Inside a breaker pole, the handle's link turns this rotor, which carries the contact arm. Sizes in mm from its axis, contacts shut: x forward, y up.
- Pivot pin 2 thick. Between bosses 6.8 apart it shares the room with the arm, 2 thick in the middle, and a trip lever, 2 thick on the left.
- Opens by 22°, raising the arm, then rests on a 3 mm housing peg at (-8.2, 7.7).
- The arm pivots at (-9, 0) in a 2.6 hole, with 17 N upward.
- The arm's edge at y 3 and the trip lever's edge at x -2.5 need a common stop near (-3.5, 4).
- The link's 1.5 wire thrusts upward, 8 from the axis and 12° below forward. Once the trip lever yields, it must slide about 4 inward, so the contacts open though the handle is held.
- Air up to 80 °C.
- 40,000 a year.

Everything the rotor carries can stand on one flat plate, so it is a simple injection moulding that parts at its flat back. Glass-filled, flame-retardant nylon insulates the link from the live arm.

- The plate is 2 mm thick and lies to the right of the arm, which leaves the left for the trip lever.
- The arm turns on a 2.4 mm peg. Its 17 N act 1.2 mm from the peg's root: 17 × 1.2 / 1.36 mm³ = 15 MPa, low for this nylon.
- A 2 mm peg at (-3.5, 4) passes through both layers and stops arm and trip lever.
- The link's slot is 1.65 mm wide, with 4.7 mm between its end centres. It leans 20° from the radius, so the upward thrust drives the wire along it. A radial slot would lie almost square to the thrust, and the wire could stick.
- The back edge has a flat at 29° that meets the housing's peg when open.

The model, in build123d:

```python
"""Rotor. It carries the contact arm, and the slot in which the link trips free."""

from math import copysign, cos, radians, sin
from build123d import *

DRAFT = 0.5
MODULE = 17.8
HALF = MODULE / 2
PIVOT_D = 2
LATCH_R = 8
LATCH_ANGLE = -12
SLOT_LEAN = 20
SLOT_L = 4.2
LINK_D = 1.5
LAYER = 1.2
LAYER_T = 2
ARM_PIVOT = (-9, 0)
ARM_STOP = (-3.5, 4)
CUT = Mode.SUBTRACT


def turned(point, angle, about=(0, 0)):
    x, y, a = *point, radians(angle)
    return about[0] + x * cos(a) - y * sin(a), about[1] + x * sin(a) + y * cos(a)


def drafted(sketch, height, mode=Mode.ADD, angle=DRAFT):
    """An extrusion whose sides are then drafted, so that its inside corners stay sharp."""
    parting, body = Plane(sketch.face()), extrude(sketch, height, mode=Mode.PRIVATE).solid()
    if angle:
        body = body.draft(body.faces().filter_by(parting, reverse=True), parting, copysign(angle, height))
    add(body, mode=mode)


def prism(points, z0, z1, mode=Mode.ADD, draft=DRAFT, plane=Plane.XY):
    """A rib or pocket of any outline that narrows from z0 to z1."""
    with BuildSketch(plane.offset(z0)) as outline:
        Polygon(*points, align=None)
    drafted(outline.sketch, z1 - z0, mode, draft)


def post(places, d, z0, z1, mode=Mode.ADD, draft=DRAFT, plane=Plane.XY):
    """Round bosses or cored holes that narrow from z0 to z1."""
    with BuildSketch(plane.offset(z0)) as outline:
        with Locations(*places):
            Circle(d / 2)
    return extrude(outline.sketch, z1 - z0, taper=draft, mode=mode)


LATCH_POINT = turned((LATCH_R, 0), LATCH_ANGLE)
ROTOR_HEEL, HEEL_SLOPE = (-11, 2.1), 29  # the open rotor's back rests on a peg, so that it can be latched again

back, slot_way = -LAYER - LAYER_T, LATCH_ANGLE + 180 - SLOT_LEAN
with BuildPart() as rotor:
    prism([(-11, -2.1), (0, -2.6), (7, -3), (2, 2.8), (-2.5, 5.4), turned((6.8, 0), HEEL_SLOPE, ROTOR_HEEL), ROTOR_HEEL], back, -LAYER)
    with BuildSketch(Plane.XY.offset(back)):
        SlotCenterPoint(turned((SLOT_L / 2, 0), slot_way, LATCH_POINT), LATCH_POINT, 4.2)
    extrude(amount=LAYER - 0.2 - back, taper=DRAFT)
    post([(0, 0), (2.8, 0.4)], 4.2, back, LAYER - 0.2)
    post([ARM_PIVOT], 2.4, -LAYER, LAYER - 0.2, draft=0)
    post([ARM_STOP], 2, -LAYER, LAYER + LAYER_T)
    with BuildSketch():
        SlotCenterPoint(*[turned((s, 0), slot_way, LATCH_POINT) for s in (SLOT_L / 2, -0.25)], LINK_D + 0.15)
    extrude(amount=HALF, both=True, mode=CUT)
    Hole(PIVOT_D / 2 + 0.1)

result = rotor.part
```
